- Closes one end of a dry battery case and carries three M10 bulkhead fittings: charge lead, switch lead and relief valve.
- Datum: the tube's end face and axis.
- The plastic tube is 88.9 mm outside, with a smooth seat of 75.0 mm bore, 13 mm deep, and six M3 threads at radius 41.
- Each fitting has a 15 mm shank, a hexagon of 16 mm across flats with a face seal outside, and a 5 mm nut of the same width inside. The mating plugs are 17 mm in diameter.
- A foam ring, 72 mm outside and 50 mm inside, presses on the lid 11 mm inside the tube.
- 4 bar from outside at 40 m; up to 0.7 bar from inside. Sea water.
- 2 a year.

Everything that seals here is round, so the lid is turned, from 6061-T6, and anodised against the sea. A 74.8 mm plug enters the seat. Its groove is 2.4 mm deep to the seat, which squeezes a 3 mm O-ring by 20%.

The plug is hollowed to 56 mm, leaving a 9 mm web. Web and nut take 14 of the shank's 15 mm. Under 4 bar the web sees about 1.24 x 0.4 x 28² / 9² = 5 MPa, before the holes raise it; the alloy bears many times that.

The three holes lie 27 mm apart, which leaves 10 mm between plugs for fingers, and the nuts clear the hollow's wall by 3 mm. The plug's end, 11 mm in, gives the foam ring its face. The sea presses the lid on, so the screws mainly take the inner 0.7 bar: 309 N, or 52 N each.

The model, in FreeCAD:

```python
"""Service lid."""

import math
import FreeCAD as App
import Part
from FreeCAD import Vector

BATTERY = dict(x=62, length=240, d=88.9, raw=71.6, bore=73.7, seat=75, lid=88.5, hollow=56, screws=41, ring=70)
LID_T = 6
PLUG_L = 11
PLUG_PLAY = 0.2
WEB = 9
GROOVE_DEEP = 2.4
GROOVE_W = 4.15
GROOVE_Z = -5.5
PORT_D, PORT_R = 10.2, 27  # holes for M10 bulkhead fittings
SERVICE_HOLES = [(PORT_R / math.sqrt(3) * math.cos(math.radians(a)), PORT_R / math.sqrt(3) * math.sin(math.radians(a))) for a in (60, 300, 180)]
RING_ANGLES = range(0, 360, 60)


def half_section(*points):
    """An outline of (radius, z) corners, to revolve about z."""
    corners = [Vector(r, 0, z) for r, z in points]
    return Part.Face(Part.makePolygon(corners + corners[:1]))


def bores(d, z0, z1, spots):
    return [Part.makeCylinder(d / 2, abs(z1 - z0), Vector(x, y, min(z0, z1))) for x, y in spots]


def polar(radius, angles):
    return [(radius * math.cos(math.radians(a)), radius * math.sin(math.radians(a))) for a in angles]


case = BATTERY
ports = SERVICE_HOLES

rim, plug, root, hollow = case["lid"] / 2, (case["seat"] - PLUG_PLAY) / 2, case["seat"] / 2 - GROOVE_DEEP, case["hollow"] / 2
section = half_section((0, LID_T), (rim - 0.5, LID_T), (rim, LID_T - 0.5), (rim, 0), (plug, 0), (plug, GROOVE_Z + GROOVE_W / 2), (root, GROOVE_Z + GROOVE_W / 2),
                       (root, GROOVE_Z - GROOVE_W / 2), (plug, GROOVE_Z - GROOVE_W / 2), (plug, 1 - PLUG_L), (plug - 0.5, -PLUG_L),
                       (hollow, -PLUG_L), (hollow, LID_T - WEB), (0, LID_T - WEB))
lid = section.revolve(Vector(0, 0, 0), Vector(0, 0, 1), 360)
lid = lid.cut(bores(3.4, 0, LID_T, polar(case["screws"], RING_ANGLES)))
lid = lid.cut(bores(PORT_D, -PLUG_L, LID_T, ports))

result = lid
Part.show(result)
```
